When a user jogs a robot's shoulder past its range, a steel pin on the column meets this part on the arm. The part must give way before the castings suffer, and be cheap to renew.

Datum: an M4 thread in the arm's flat face; x toward the pin, z off the face.
- A cast lug stands behind, its face at x −6.4. It should take the blow, not the screw.
- The screw is an M4 × 8 button screw, with a head of Ø7.6 × 2.2 mm.
- The pin is Ø10, parallel to z, and covers z 1.5 upward. At the end of the range its surface is at x 15.6; contact should follow within 2.5 mm.
- The column passes at z 9.5.
- Worst push: 167 Nm at 74 mm radius, or 2.3 kN.
- Indoor use.
- Two for each robot, 5,000 a year.

A part that yields and is thrown away after a crash should be one simple moulding. It is TPU, 20 × 16 × 8 mm, which leaves 1.5 mm under the passing column.

The screw sits 4 mm behind the middle, so the pin meets almost 7 mm of solid urethane before the screw's well. The front lies at x 14, and contact comes 1.6 mm past the range.

The back stops 0.4 mm short of the lug. The screw hole is a slot, 5 to 4.8 mm wide and 3 mm longer toward the pin, so the screw's shank lets the pad slide to the lug. The head sinks into a well, on a 3 mm floor, and so stays under the column; the pin reaches lower than the head, and only the urethane in front keeps it off.

The well is a slot too. A round one, 8.1 mm wide at its floor, would meet the head after 0.27 mm, and the pad would load the screw before it reached the lug. With 3 mm more toward the pin the head has 3.27 mm, of which 2.87 mm are left when the pad lies on the lug.

At 2.3 kN the full section sees 2,300 / (16 × 8) = 18 MPa, and more under the round pin and beside the well. How often it survives that is to be tested.

The slots need that length, because the urethane goes on shortening on the lug. A well with room for the slide alone would close on head and shank, and the screw would take about 18 × (7.6 × 2.2 + 4 × 3) = 520 N.

Beside the slots the urethane sees 2,300 / (16 × 8 − 8.4 × 5 − 5 × 3) = 32 MPa. A TPU that shortens by a tenth at 18 MPa shortens by about 18% there. That is 2.3 mm of the 13 mm between the lug and the front of the well, and leaves the head about 0.5 mm. It takes a hard grade, in the Shore D range; a softer one still closes on the screw. The pin also presses the front into the well, so the grade is to be proved in a test at 2.3 kN.

The part in build123d (millimetres):

```python
"""Stop pad. The origin is the middle of its foot, 4 mm from the thread toward the pin."""

from functools import cache
from build123d import *

def spot(way, level, at=(0, 0)):
    u, v = at
    return Vector({"X": (level, u, v), "Y": (u, level, v), "Z": (u, v, level)}[way[-1]])


def across(way, level):
    """The sketch plane square to an axis."""
    return {"X": Plane.YZ.offset(level), "Y": Plane.XZ.offset(-level), "Z": Plane.XY.offset(level)}[way[-1]]


DRAFT = 1.5
CLEAR = {2.5: 2.9, 3: 3.4, 4: 4.5, 5: 5.5, 6: 6.6}
STOP_PAD, STOP_PAD_HEIGHT, STOP_PAD_FLOOR, STOP_PAD_SCREW = (20, 16, 2), 8, 3, -4
STOP_PAD_SLOT = 3  # lets the pad slide to the lug and shorten there, clear of the screw


def outline(size, *points):
    """Circles of a diameter, or rounded rectangles of width, height and corner radius."""
    with BuildSketch() as sketch:
        with Locations(*(points or [(0, 0)])):
            if not isinstance(size, tuple):
                Circle(size / 2)
            elif len(size) == 3:
                RectangleRounded(*size)
            else:
                Rectangle(*size)
    return sketch.sketch


def pad(axis, sketch, start, end, draft=0, mode=Mode.ADD):
    """Extrudes a sketch along an axis from one level to another; with draft it narrows on the way."""
    plane = across(axis, start)
    prism = extrude([f if f.normal_at().Z > 0 else f.mirror(Plane.XY) for f in sketch.faces()], abs(end - start), (0, 0, 1), taper=draft, mode=Mode.PRIVATE)
    add(plane * (prism if plane.z_dir.dot(spot(axis, end - start)) > 0 else prism.mirror(Plane.XY)), mode=mode)


def pocket(axis, sketch, start, end, draft=0):
    pad(axis, sketch, start, end, draft, Mode.SUBTRACT)


def screw_slot(width):
    """Room round the screw, longer toward the pin, with rounded corners."""
    return outline((width + STOP_PAD_SLOT, width, width / 4), (STOP_PAD_SCREW + STOP_PAD_SLOT / 2, 0))


@cache
def stop_pad_skin():
    with BuildPart() as skin:
        pad("Z", outline(STOP_PAD), 0, STOP_PAD_HEIGHT, DRAFT)
        pocket("Z", screw_slot(8.4), STOP_PAD_HEIGHT, STOP_PAD_FLOOR, DRAFT)
    return skin.part


def stop_pad_room():
    with BuildPart() as room:
        pad("Z", screw_slot(CLEAR[4] + 0.5), 0, STOP_PAD_FLOOR, DRAFT)
    return room.part


with BuildPart() as part:
    add(stop_pad_skin())
    add(stop_pad_room(), mode=Mode.SUBTRACT)

result = part.part
```
